Each of these holds one reed switch on an actuator's tail tube and can be slid round to set where it signals. Measure rearward from the tube's flange.

The tube is 19.2 mm across at the flange and narrows 0.6 degrees a side. A slot round it at 17.4 takes an M2.5 × 10 screw into a nut inside, whose thread lies 5.2 to 7.7 mm from the axis. The switch is 3 mm across and 9 long, in a soft sleeve 4 mm across. Its middle belongs at 7.5, level with a magnet turning inside. It must be held without crushing: we have a wedge-shaped nut for that, 5.5 mm wide, 6.4 long and 2.5 high, with 10 degree bevels that start 0.3 up and a top crowned across its width to a 7.7 mm radius, and an M2.5 × 4 screw. Screw heads are 5 mm across. Two 0.8 mm leads leave rearward and get tugged.

Stay within 22 mm of the axis and 24.7 behind the flange. Oil mist. 8,000 a year.

At 8,000 a year, with a curved seat, a switch channel and two screw seats in one small part, moulding is the clear choice. PBT-GF30 is stiff under the screws and stands oil. The mould opens along the screws, so the holes and hollows need no slides.

The block is 24.2 mm long and reaches 14.8 mm from the axis. Its underside has the tube's own taper, so it sits without rocking.

The switch lies in a cradle beside the wedge's pocket. As the short screw draws the wedge in, its bevel presses the sleeve sideways. The wedge then stops on the pocket's roof, so the sleeve is squeezed by 0.12 mm a side and no further, however hard the screw is turned. Under that screw's head 1.8 mm of plastic is left.

Behind the switch two ribs with 0.65 mm slits pinch the 0.8 mm leads and take the tugs. The first rib also stops the switch endwise. Two pockets core out the thick middle.

The model, in build123d:

```python
"""Switch block.

Z runs along the tube's axis toward the flange, whose rear face lies at z = -16; Y runs out along the screws.
"""

from math import cos, radians, tan
from build123d import *

LEAD_IN = 0.5
DRAFT, SHORT_DRAFT = 0.6, 1
M25_CLEAR = 2.8
REAR_Z = -12
FLANGE_D = 34
FLANGE_Z = -16
TUBE_D = 19.2
TUBE_BORE = 16.3
TUBE_BORE_DRAFT = 1.2
SLOT_Z = -33.4
SLOT_W = 3.4
SWITCH_BLOCK_R, SWITCH_BLOCK_REAR_Z, SWITCH_BLOCK_FRONT_Z = 14.8, -40.3, -16.1
SWITCH_BLOCK_EDGE = 0.7
HEEL, HEEL_LEAN, TOE, TOE_LEAN = (-5.2, 8.3), 8, (7.2, 7.6), 20
CLAMP_SCREW_Z, HEAD_SEAT_Y, HEAD_SEAT_D = -22.7, 14, 5.4
LEAD_NOTCH_X, LEAD_NOTCH_W, LEAD_NOTCH_Z = 4.8, 3.1, -36.2
HOLDER_W, HOLDER_H, HOLDER_L, HOLDER_LAND, HOLDER_BEVEL, HOLDER_Y = 5.5, 2.5, 6.4, 0.3, 10, 9.7
HOLDER_PLAY, HOLDER_BACK_PLAY = 0.2, 0.05
CORING_X, CORING_Y, CORINGS = (-3.7, 1.3), 13, ((-28.9, 3), (-37.7, 2.6))  # z and length of each
REED_D, REED_L, REED_Y, REED_Z, REED_PLAY = 3, 9, 11, -28, 0.25
SLEEVE_D, SLEEVE_SQUEEZE = 4, 0.12  # the wedge ends on its pocket's roof, so the switch bears only the sleeve's 10 N or so
CRADLE_R = SLEEVE_D / 2 - SLEEVE_SQUEEZE
REED_X = HOLDER_W / 2 - (REED_Y - HOLDER_Y - HOLDER_LAND) * tan(radians(HOLDER_BEVEL)) + CRADLE_R / cos(radians(HOLDER_BEVEL))
LEAD_D = 0.8
LEAD_GRIP = 0.15
SLIT_FLARE = 20
RIB_T, RIB_ZS = 1.2, (REED_Z - REED_PLAY, -34.6)  # two slit ribs pinch both leads; the first also stops the switch


def lean(length, angle=DRAFT):
    return length * tan(radians(angle))


def outline(points, plane=Plane.XZ):
    return plane * Face(Wire.make_polygon(points))


def tube_radius(z):
    return TUBE_D / 2 - lean(FLANGE_Z - z)


def tube_bore_radius(z):
    return TUBE_BORE / 2 - lean(REAR_Z - z, TUBE_BORE_DRAFT)


TOP = (0, 1, 0)
HOLDER_CROWN_R = tube_bore_radius(SLOT_Z - SLOT_W / 2)


def to_axis(profile):
    """A turned profile, closed along the axis."""
    points = [(0, profile[0][1]), *profile]
    return outline(points + [(0, profile[-1][1])] if profile[-1][0] else points)


def radial(y, z=0, x=0):
    """A plane that faces out along +Y; its own y runs rearward."""
    return Plane((x, y, z), x_dir=(1, 0, 0), z_dir=TOP)


def switch_block_outline():
    """The block's section, before the tube's seat is taken out of it."""
    top = SWITCH_BLOCK_R + 1
    with BuildSketch() as section:
        Polygon(HEEL, (0, HEEL[1]), (0, TOE[1]), TOE, (TOE[0] + lean(top - TOE[1], TOE_LEAN), top),
                (HEEL[0] + lean(top - HEEL[1], HEEL_LEAN), top), align=None)
        Circle(SWITCH_BLOCK_R, mode=Mode.INTERSECT)
        fillet(section.vertices().sort_by(Axis.Y)[-2:], LEAD_IN)
    return section.sketch


def switch_channel():
    """The switch's cradle and the leads' way, crossed by two slit ribs"""
    floor, roof, rear_z = TOE[1] - 1, REED_Y + CRADLE_R, SWITCH_BLOCK_REAR_Z - 3
    inner, wall, slope = REED_X - SLEEVE_D / 2 - HOLDER_BACK_PLAY, REED_X + CRADLE_R, lean(roof - floor, SHORT_DRAFT)
    pinch, span = (LEAD_D - LEAD_GRIP) / 2, LEAD_D + LEAD_GRIP
    slit = [(pinch - lean(span, SHORT_DRAFT), REED_Y + span), (pinch + lean(span, SHORT_DRAFT), REED_Y - span),
            (pinch + lean(REED_Y - span - floor, SLIT_FLARE), floor)]
    with BuildPart() as channel:
        with BuildSketch(Plane.XY.offset(rear_z)) as section:
            Polygon((inner - slope, floor), (wall + slope, floor), (wall, roof), (inner, roof), align=None)
            fillet(section.vertices().group_by(Axis.Y)[-1].sort_by(Axis.X)[-1], REED_D / 2)
        extrude(amount=SWITCH_BLOCK_FRONT_Z - rear_z)
        split(bisect_by=Plane((0, roof, REED_Z + REED_L + REED_PLAY), z_dir=(0, lean(1, SHORT_DRAFT), 1)), keep=Keep.BOTTOM)
        for z in RIB_ZS:
            with BuildSketch(radial(roof, z - RIB_T / 2, REED_X)):
                Rectangle(2 * SLEEVE_D, RIB_T)
            extrude(amount=floor - roof, taper=SHORT_DRAFT, mode=Mode.SUBTRACT)
        with BuildSketch(Plane.XY.offset(rear_z)):
            Polygon(*[(REED_X - x, y) for x, y in slit], *[(REED_X + x, y) for x, y in slit[::-1]], align=None)
        extrude(amount=REED_Z - rear_z)
    return channel.part


def wedge_pocket():
    """Its back wall guides the wedge, and its roof has the curve of the wedge's crown"""
    roof = HOLDER_Y + HOLDER_H
    slope = lean(HOLDER_Y - TOE[1], SHORT_DRAFT)
    with BuildPart() as pocket:
        with BuildSketch(radial(TOE[1], CLAMP_SCREW_Z)):
            Rectangle(HOLDER_W + 2 * (HOLDER_BACK_PLAY + slope), HOLDER_L + 2 * (HOLDER_PLAY + slope))
        extrude(amount=SWITCH_BLOCK_R - TOE[1], taper=SHORT_DRAFT)
        with Locations((0, roof - HOLDER_CROWN_R, CLAMP_SCREW_Z)):
            Cylinder(HOLDER_CROWN_R, 2 * HOLDER_L, mode=Mode.INTERSECT)
    return pocket.part


def switch_block_hollow():
    """The tube's seat, the switch's channel, the wedge's pocket and the corings"""
    rooms = [switch_channel(), wedge_pocket()]
    with BuildPart() as hollow:
        revolve(to_axis([(tube_radius(z), z) for z in (SWITCH_BLOCK_REAR_Z - 4, REAR_Z)]), Axis.Z)
        add(rooms)
        for z, length in CORINGS:
            with BuildSketch(radial(TOE[1], z, sum(CORING_X) / 2)):
                Rectangle(CORING_X[1] - CORING_X[0], length)
            extrude(amount=CORING_Y - TOE[1], taper=SHORT_DRAFT)
    return hollow.part


section, hollow = switch_block_outline(), switch_block_hollow()
with BuildPart() as block:
    extrude(Plane.XY.offset(SWITCH_BLOCK_REAR_Z - 1) * section, SWITCH_BLOCK_FRONT_Z - SWITCH_BLOCK_REAR_Z + 2, dir=(0, 0, 1))
    for z, way in ((SWITCH_BLOCK_REAR_Z, -1), (SWITCH_BLOCK_FRONT_Z, 1)):
        split(bisect_by=Plane((0, TOE[1], z), z_dir=(0, lean(1, SHORT_DRAFT), way)), keep=Keep.BOTTOM)
    with BuildSketch(Plane.XZ) as crown:  # rounds the outer edge at the free end
        with Locations((0, SWITCH_BLOCK_REAR_Z)):
            Rectangle(SWITCH_BLOCK_R + 0.05, FLANGE_D, align=Align.MIN)
        fillet(crown.vertices().group_by(Axis.X)[-1], SWITCH_BLOCK_EDGE)
    revolve(axis=Axis.Z, mode=Mode.INTERSECT)
    add(hollow, mode=Mode.SUBTRACT)
    with BuildSketch(radial(SWITCH_BLOCK_R, LEAD_NOTCH_Z, LEAD_NOTCH_X)):  # the switch's leads leave here
        Rectangle(LEAD_NOTCH_W, REED_L, align=(Align.CENTER, Align.MIN))
    extrude(amount=REED_Y - SWITCH_BLOCK_R, taper=SHORT_DRAFT, mode=Mode.SUBTRACT)
    with Locations(radial(SWITCH_BLOCK_R, SLOT_Z), radial(SWITCH_BLOCK_R, CLAMP_SCREW_Z)):
        CounterBoreHole(M25_CLEAR / 2, HEAD_SEAT_D / 2, SWITCH_BLOCK_R - HEAD_SEAT_Y)

result = block.part
```
